- Carries the legend of one screw terminal and can be replaced.
- It lies on a shoulder that slopes down to the front at 45°, 7.4 mm wide and 7.1 mm long. Datum: the centre of that slope.
- A vertical pocket opens there, 3.4 mm wide and 3.0 mm front to back, 5.1 mm deep below the datum.
- The pocket's rear wall ends in a ledge whose underside is 3.0 mm below the datum, with free space behind.
- A step rises at the slope's upper end. At the lower end is a slot for a screwdriver tip.
- Terminals stand side by side at 7.5 mm pitch.
- Load: finger pressure going in, prising coming out. Indoors, 40 °C.
- 180,000 a year.

A plate 7 x 6.8 x 1 mm uses nearly the whole slope for the legend and stays clear of the step and the next terminal.

Two legs, 3 mm wide, go into the pocket. The rear one has a 0.55 mm barb that snaps under the ledge with 0.2 mm of play; the front one is plain and only locates. Together they measure 2.6 mm front to back, so about 0.35 mm of the barb holds. The sprung leg is 0.8 mm thick and about 4 mm long, and bending it by that much strains it 2 to 3%. Unfilled PA6 V0 stands this repeatedly, where a glass-filled grade could crack.

The tag is injection moulded in a plain two-plate tool, parted through the clip. The barb then lies along the parting plane and needs no slide, which keeps a multi-cavity tool simple.

The model, in CadQuery:

```python
"""Marker tag."""

import cadquery as cq

DRAFT = 0.6
TAG_W = 7
TAG_L = 6.8
TAG_T = 1
TAG_TILT = 45
CLIP_W, CLIP_D, CLIP_L, CLIP_LEG = 3, 2.6, 3.2, 0.8
BARB = 0.55  # stands out from the clip's rear leg

back, tip = -CLIP_D / 2, -CLIP_L - 1.3
front = CLIP_D / 2

# a barbed leg that snaps into the housing and a plain one that locates, both ending inside the tag
clip = (
    cq.Workplane("YZ")
    .polyline([
        (back, 1.6), (back, -CLIP_L), (back - BARB, -CLIP_L), (back - BARB, -CLIP_L - 0.2), (back + 0.2, tip),
        (back + CLIP_LEG, tip), (back + CLIP_LEG, 1.6),
    ])
    .close()
    .polyline([
        (front - CLIP_LEG, -0.2), (front - CLIP_LEG, -CLIP_L), (front - 0.5, -CLIP_L),
        (front, -CLIP_L + 0.5), (front, -0.2),
    ])
    .close()
    .extrude(CLIP_W / 2, both=True)
)

tag = (
    cq.Workplane("YZ")
    .transformed(rotate=(0, 0, -TAG_TILT))
    .center(0, TAG_T / 2)
    .sketch()
    .rect(TAG_L, TAG_T)
    .vertices()
    .fillet(0.2)
    .finalize()
    .extrude(TAG_W / 2, both=True, taper=DRAFT)
    .union(clip)
)

result = tag
```
